Sweat drips on the freewheel of an indoor trainer, where the cassette's carrier enters the hub. The gap between them must be closed.

Lengths run outward from the inner edge of a groove in the carrier:
- Groove: 36 mm root diameter, 3 mm wide, in a 38 mm body.
- Hub: smooth 48 mm bore from -0.5 to 3.5 mm. A steel ring's face stands at -0.5 mm.

Hub and carrier turn together under drive. When the rider coasts they slip at up to about 320 rpm, and drag should then be small. The carrier is pulled out for service, and the seal must come with it and go back without tools. Expect sweat, dust and some grease. We need 10,000 a year.

It must stay on the carrier, so it grips there and slides in the hub. The bore is 35.6 mm, stretched by 0.4 mm on the groove's root, and the body fills the 3 mm groove, whose sides hold it when the carrier is pulled out.

A thin lip leans outward from the inner edge to 48.6 mm across. In the 48 mm bore it is pressed in by 0.3 mm all round, which keeps contact if the parts run slightly off centre. The lip is about 0.9 mm thick at its root and 1.1 mm near its end, and has free space behind it, so it bends easily and drags little. It slides at 0.8 m/s at most. Because it opens outward, splashed liquid tends to press it against the bore.

NBR rubber stands the grease. The section has no closed hollow, so it can be press-moulded in one piece and stripped from the tool.

The part in CadQuery (millimetres):

```python
"""Freehub seal. It sits in the freehub's groove and comes off with it; its lip runs in the hub's mouth."""

import cadquery as cq

SLIP = 0.2
DRUM_D = 38
SEAL_D = 48
SEAL_SEAT = 36
SEAL_W = 3
SEAL_FIT = 0.4
LIP_T = 0.8
LIP_GRIP = 0.6

bore, back, lip = (SEAL_SEAT - SEAL_FIT) / 2, DRUM_D / 2 + 1, (SEAL_D + LIP_GRIP) / 2
seal = (
    cq.Workplane("XZ")
    .polyline([(bore, 0), (back + 1, 0), (lip, SEAL_W - LIP_T), (lip, SEAL_W), (lip - LIP_T, SEAL_W),
               (back + LIP_T, 1), (back, 1), (back - SLIP, SEAL_W), (bore, SEAL_W)])
    .close()
    .revolve(360, (0, 0, 0), (0, 1, 0))
)

result = seal
```
